- A lid through which a servo motor's encoder lead leaves its cover.
- Datum: the cover's flat seat, 23 x 23 mm; x runs back from its front edge, y from its middle.
- Opening in the seat: 18.4 mm wide from x 2.3 to 12.1, then 8 mm wide to x 20.7. Round it lies a rubber bead 1.2 mm wide and 0.4 mm proud.
- M2.5 threads at x 16.3, y ±8.2.
- Lead: 5.4 mm, leaving forward and up, 33° from upright. Its axis meets the outside at x 3.9, 5.8 mm above the seat.
- A gland inside, 17.6 x 8 mm, squeezes a 2.5 mm grommet to 2 mm against the wall. Two countersunk M2 screws, 12.6 mm apart across the lead, draw it up from outside.
- At most 8 mm high. Splash, dust, tugs on the lead.
- 20,000 a year; no slides in the tool.

Glass-filled PA6 takes tugs on the lead and the screws' pressure, and moulding gives the hollow shape in one shot. The tool parts at the rim. The three holes in the slanted face would need a slide, so they are drilled in a jig: 5.6 mm for the lead and two of 2.4 mm, countersunk to 4.4 mm.

That face slopes at 33°, square to the lead, and its wall is 2.7 mm thick. Below the countersinks 1.7 mm remains. Inside, the room repeats the seat's opening up to a 1.5 mm roof, so the gland passes and the grommet finds a flat wall.

The lid is 7 mm high. Its whole rim bears on the seat outside the bead; on feet at the two rear screws alone it would rock. The screws sit in open notches on 1.8 mm of plastic, so their heads stay below the roof.

The model, in OpenSCAD:

```openscad
// Encoder outlet. The seat is the top of the cover's pedestal, at z = PEDESTAL_H, 5 mm above the origin; x and y are as in the brief.

$fn = 96;
eps = 0.01;

FRAME = 60;
M25_CLEAR = 2.9;
M2_CLEAR = 2.4;
DRAFT_IN = 3.5;
MOULD_DRAFT = 1;
OUTLET_L = 23;
OUTLET_W = 23;
OUTLET_R = 1;
OUTLET_H = 12;
PEDESTAL_H = 5;
OUTLET_TOP_W = 19.6;
OUTLET_REAR_LEAN = 1.5;
OUTLET_BROW_H = 8.2;
OUTLET_SLOPE = 33;
OUTLET_SCREW_AT = 16.3;
OUTLET_SCREW_Y = 8.2;
OUTLET_NOTCH_W = 5.6;
OUTLET_SEAT_H = 6.8;
OUTLET_ROOF = 1.5;
GLAND_WALL = 2.7;
PEDESTAL_RIM = 2.3;
PEDESTAL_BOSS_R = 4.2;
SIGNAL_AT = 4.7;
GLAND_SCREW_Y = 6.3;
GLAND_HEAD_D = 4.4;
SIGNAL_HOLE = 5.6;

rise = OUTLET_H - PEDESTAL_H;
rear_angle = atan(OUTLET_REAR_LEAN / rise);
side_angle = atan((OUTLET_W - OUTLET_TOP_W) / 2 / rise);

// How deep a drill goes to clear the outlet's wall.
drilled_through = GLAND_WALL + 0.2;

function lean(height, angle) = height * tan(angle);

// Distance from a wall's foot to the axis of its rounded corner, at a height above the seat.
function inset(height, angle) = lean(height, angle) + OUTLET_R / cos(angle);

function corner_axis(height, rear, side) = [
    rear ? OUTLET_L - inset(height, rear_angle) : inset(height, MOULD_DRAFT),
    side * (OUTLET_W / 2 - inset(height, side_angle)),
    PEDESTAL_H + height
];

// A round rod from p to q.
module rod(p, q, r) {
    d = q - p;
    translate(p)
        rotate([0, acos(d[2] / norm(d)), atan2(d[1], d[0])])
            cylinder(h = norm(d), r = r);
}

// Places its children on the sloping face, about the signal hole.
module gland_face() {
    translate([SIGNAL_AT * cos(OUTLET_SLOPE), 0, OUTLET_BROW_H + SIGNAL_AT * sin(OUTLET_SLOPE)])
        rotate([0, -OUTLET_SLOPE, 0])
            children();
}

// Everything deeper than depth below the sloping face.
module below_gland(depth = 0) {
    gland_face()
        translate([-FRAME / 2, -FRAME / 2, -depth - FRAME])
            cube(FRAME);
}

// All between two heights.
module slab(bottom, top) {
    translate([-FRAME / 2, -FRAME / 2, bottom])
        cube([FRAME, FRAME, top - bottom]);
}

// A tapered corner of the room, with radius r at the seat.
module post(x, y, r, angle = DRAFT_IN) {
    translate([x, y, PEDESTAL_H - 1])
        cylinder(h = rise + 1, r1 = r + lean(1, angle), r2 = r - lean(rise, angle));
}

// The way for the encoder lead; it runs on between the two screws.
module opening() {
    wide = OUTLET_W / 2 - PEDESTAL_RIM;
    narrow = OUTLET_SCREW_Y - PEDESTAL_BOSS_R;
    end = OUTLET_SCREW_AT - PEDESTAL_BOSS_R;
    corner_r = 1;
    tail_r = 2;
    inner_r = 4;

    hull()
        for (x = [PEDESTAL_RIM + corner_r, end - corner_r], side = [-1, 1])
            post(x, side * (wide - corner_r), corner_r);
    hull()
        for (x = [end - tail_r, OUTLET_L - PEDESTAL_RIM - tail_r], side = [-1, 1])
            post(x, side * (narrow - tail_r), tail_r);

    // rounded inner corners
    for (side = [0, 1])
        mirror([0, side, 0])
            difference() {
                translate([end - 1, narrow - 1, PEDESTAL_H - 0.5])
                    cube([inner_r + 1, inner_r + 1, rise]);
                post(end + inner_r, narrow + inner_r, inner_r, -DRAFT_IN);
            }
}

// The pedestal's opening runs on up to the roof.
module outlet_room() {
    intersection() {
        opening();
        slab(PEDESTAL_H - eps, OUTLET_H - OUTLET_ROOF);
        below_gland(GLAND_WALL);
    }
}

// Notches about the pair of screws, open to the two sides.
module screw_notches() {
    depth = OUTLET_H - OUTLET_SEAT_H;
    for (side = [-1, 1])
        hull()
            for (out = [0, OUTLET_NOTCH_W])
                translate([OUTLET_SCREW_AT, side * (OUTLET_SCREW_Y + out), OUTLET_SEAT_H])
                    cylinder(h = depth + eps,
                             r1 = OUTLET_NOTCH_W / 2 - lean(depth, MOULD_DRAFT),
                             r2 = OUTLET_NOTCH_W / 2 + lean(eps, MOULD_DRAFT));
}

// Its whole rim bears on the pedestal, so that it cannot rock about its two screws.
module outlet_moulding() {
    difference() {
        intersection() {
            hull()
                for (rear = [false, true], side = [-1, 1])
                    rod(corner_axis(-1, rear, side), corner_axis(rise + 1, rear, side), OUTLET_R);
            slab(PEDESTAL_H, OUTLET_H);
            below_gland();
        }
        outlet_room();
        screw_notches();
        for (side = [-1, 1])
            translate([OUTLET_SCREW_AT, side * OUTLET_SCREW_Y, 0])
                cylinder(h = OUTLET_H + 1, d = M25_CLEAR);
    }
}

module gland_holes() {
    translate([0, 0, -drilled_through])
        cylinder(h = drilled_through + eps, d = SIGNAL_HOLE);
    for (side = [-1, 1])
        translate([0, side * GLAND_SCREW_Y, 0]) {
            translate([0, 0, -drilled_through])
                cylinder(h = drilled_through + eps, d = M2_CLEAR);
            translate([0, 0, -GLAND_HEAD_D / 2])
                cylinder(h = GLAND_HEAD_D / 2 + eps, r1 = 0, r2 = GLAND_HEAD_D / 2 + eps);
        }
}

difference() {
    outlet_moulding();
    gland_face() gland_holes();
}
```
